Side plate of the tilting hopper in a parcel drop box. Datum: hopper's pivot axis, shut position; y rearward, z up, x from the centreline.
- Joins the flap's side flange (inner face x = 181.2), a chute from (y −6, z 70) to (24, −41), and a hood from (18, 332) to (68, 332).
- Keeps hands and parcels from slipping out sideways.
- Pulls a link rod by a Ø5 rivet at (252, 68), with up to 50 N.
- Turns 70° forward. It must then stop against the post's inner face, 6.2 in front of the axis, at x = 186 to 202, through a push-in buffer 13.5 high (Ø4 stem).
- Stop load: a 44 N parcel at the flap's top gives 14 Nm, shared by two cheeks.
- The cabinet wall is at x = 202.7.
- Hands pass its upper rear edge. 3,000 a year.

Four jobs meet in one plate: side guard, tie between flap, chute and hood, crank for the rod, and end stop. I cut it from 0.76 mm stainless 430 by laser, fold it on a press brake, spot weld it to its neighbours and then powder coat it.

The plate runs from the chute's lower end up to the hood and reaches back to a rounded nose round the Ø5.3 rivet hole. Bearing stress there is 50 / (5 × 0.76) = 13 MPa.

The edge from hood to nose is the one that hands pass. It is hemmed over 272 mm, which also stiffens it. But the edge is 342 mm long, so the hem stops 35 mm short of each end, and hands would meet square-cut 0.76 mm sheet there. So both edges of the sheet are rounded to a radius of 0.3 mm along these two ends and round their corners, while the plate is still flat. Between the two rounds 0.16 mm of the cut face is left. The hem's own cut ends stand 1.5 mm proud of this edge, so they must be rounded likewise, also in the flat. The model still has them square.

On the other edge a flange 17 wide and 175 long turns outward. At full swing it lies parallel to the post, one buffer height away. The buffer sits 215 from the pivot, near the flange's far end, because a long lever keeps its load low: 14 / 2 / 0.215 = 33 N. The flange ends 4.5 mm short of the wall.

The model, in OpenSCAD:

```openscad
// Right cheek. It runs the flap's whole height, with a hem on the edge that hands pass and the stop flange on the other.

$fn = 96;

// A flat vector, turned counterclockwise by an angle in degrees.
function turned(v, angle) =
    let (c = cos(angle), s = sin(angle))
    [c * v.x - s * v.y, s * v.x + c * v.y];

HEIGHT = 1030;
T = 0.76;  // panel sheet and its inside bend radius
BEND = 2 * T;  // outside bend radius
RIM = 18;
OPENING = 370;
GAP = 3;
RAIL_Z = 560;
RAIL_H = 98;
LIP = 14;
JAMB = OPENING / 2;
EDGE = JAMB - GAP;  // half the width of flap and door
BUFFER_H = 13.5;
BUFFER_HOLE = 4;
PIN_IN = 7;  // axis behind a panel's face
PIN_UP = 10;  // and from the edge of flap and baffle
FLAP_AT = [0, PIN_IN, RAIL_Z + RAIL_H + GAP + PIN_UP];
FLAP_TOP = HEIGHT - RIM - GAP - FLAP_AT.z;
GRIP_H = 73;
GRIP_D = 25;
HEM = 5;  // behind the finger lip and along the cheeks
HEM_SHORT = 35;  // from each end of the cheek's hem to the corner of the sheet
EDGE_ROUND = 0.3;  // on both edges of the sheet there
SWING = 70;
TRAY_ROOT = [T - PIN_IN, 70];
TRAY_L = 115;
TRAY_SLOPE = 75;  // so steep that no parcel stands on it
TRAY_WAY = turned([1, 0], -TRAY_SLOPE);
HOOD_AT = [GRIP_D - PIN_IN, FLAP_TOP - 6];  // its upper front edge
HOOD_D = 50;  // and its depth
CHEEK_X = EDGE - T;  // outer face of the cheeks
STOP_FACE = T + BUFFER_H - PIN_IN;
STOP_W = 17;
STOP_FROM = 60;
STOP_TO = 235;
STOP_BUFFER = [CHEEK_X + 11, STOP_TO - 20];  // x, z
BOLT_OPEN = [22, 260];
BOLT_HOLE = 5.3;
TIP = turned(BOLT_OPEN, -SWING);
EPS = 0.01;

front = BEND + 0.5 - PIN_IN;
foot = FLAP_TOP - GRIP_H;
heel = TRAY_ROOT + TRAY_WAY * 2;
toe = TRAY_ROOT + TRAY_WAY * TRAY_L;
rear_edge = [
    for (p = [
        [STOP_FACE, STOP_FROM],
        [STOP_FACE, STOP_TO - 10],
        BOLT_OPEN + [15, -12],
        BOLT_OPEN + [15, 22]
    ]) turned(p, -SWING)
];
top = HOOD_AT + [HOOD_D, 0];
nose = rear_edge[3];

outline = concat(
    [
        [front, heel.y],
        toe,
        toe + turned(TRAY_WAY, 90) * (LIP + 4)
    ],
    rear_edge,
    [
        top,
        HOOD_AT + [1, 0],
        [HOOD_AT.x + 1, foot + GRIP_D - 2],
        [front, foot - 3]
    ]
);
radii = [2, 5, 10, 2, 2, 15, 15, 10, 2, 2, 2];

along = top - nose;
along_angle = atan2(along.y, along.x);
middle = (top + nose) * 0.5;

// Points of an arc, from one angle to another.
function arc(centre, r, from, to) =
    let (n = max(1, ceil($fn * abs(to - from) / 360)))
    [for (i = [0:n])
        let (a = from + (to - from) * i / n)
        centre + r * [cos(a), sin(a)]];

// Points that round the corner p between its two neighbours.
function rounded_corner(before, p, after, r) =
    let (
        u = (p - before) / norm(p - before),
        v = (after - p) / norm(after - p),
        turn = atan2(cross(u, v), u * v),
        side = sign(turn),
        centre = p - u * r * tan(abs(turn) / 2) + side * r * turned(u, 90),
        from = atan2(u.y, u.x) - side * 90
    )
    arc(centre, r, from, from + turn);

module cheek_outline() {
    n = len(outline);
    polygon([
        for (i = [0:n - 1])
            each rounded_corner(outline[(i + n - 1) % n], outline[i], outline[(i + 1) % n], radii[i])
    ]);
}

// The part of the sheet around a corner that the hem leaves bare.
module bare_end(corner) {
    translate(corner)
        rotate(along_angle)
            square([2 * HEM_SHORT, 3 * HEM_SHORT], center = true);
}

// The outline is convex at both ends, so a hull of inset layers rounds its edges.
module rounded_end(corner) {
    translate([0, 0, T / 2])
        hull()
            for (a = [0:15:90])
                linear_extrude(T - 2 * EDGE_ROUND * (1 - sin(a)), center = true)
                    offset(delta = -EDGE_ROUND * (1 - cos(a)))
                        intersection() {
                            cheek_outline();
                            offset(delta = 2 * EDGE_ROUND) bare_end(corner);
                        }
}

module sheet() {
    translate([CHEEK_X - T, 0, 0])
        rotate([90, 0, 90]) {
            linear_extrude(T)
                difference() {
                    cheek_outline();
                    bare_end(top);
                    bare_end(nose);
                }
            // hands also pass the two ends that the hem leaves bare: there the sheet's edges are rounded
            rounded_end(top);
            rounded_end(nose);
        }
}

module bolt_hole() {
    translate([CHEEK_X, TIP.x, TIP.y])
        rotate([0, 90, 0])
            cylinder(d = BOLT_HOLE, h = 4 * T, center = true);
}

// An edge folded right back about the z axis: the sheet runs along +y, and the hem lies on its +x side.
module hem(length) {
    linear_extrude(length, center = true)
        polygon(concat(
            arc([0, 0], BEND, 180, 360),
            [[BEND, HEM - BEND], [T, HEM - BEND]],
            arc([0, 0], T, 360, 180),
            [[-T, EPS], [-BEND, EPS]]
        ));
}

// leaves a bend relief at each end of the flange
module relief() {
    translate([CHEEK_X - BEND, STOP_FACE - BEND, STOP_FROM - BEND])
        cube([2 * BEND, STOP_W, STOP_TO - STOP_FROM + 2 * BEND]);
}

module buffer_hole() {
    translate([STOP_BUFFER.x, STOP_FACE, STOP_BUFFER.y])
        rotate([90, 0, 0])
            cylinder(d = BUFFER_HOLE, h = 4 * T, center = true);
}

module flange() {
    bend_at = [CHEEK_X + T, STOP_FACE - T];
    difference() {
        translate([0, 0, STOP_FROM])
            linear_extrude(STOP_TO - STOP_FROM)
                polygon(concat(
                    [[CHEEK_X, 0]],
                    arc(bend_at, T, 180, 90),
                    [[CHEEK_X + STOP_W, STOP_FACE], [CHEEK_X + STOP_W, STOP_FACE + T]],
                    arc(bend_at, BEND, 90, 180),
                    [[CHEEK_X - T, 0]]
                ));
        buffer_hole();
    }
}

module right_cheek() {
    difference() {
        union() {
            sheet();
            translate([CHEEK_X - BEND, middle.x, middle.y])
                rotate([along_angle - 90, 0, 0])
                    rotate([0, 0, 180])
                        hem(norm(along) - 2 * HEM_SHORT);
        }
        bolt_hole();
        rotate([-SWING, 0, 0]) relief();
    }
    rotate([-SWING, 0, 0]) flange();
}

right_cheek();
```
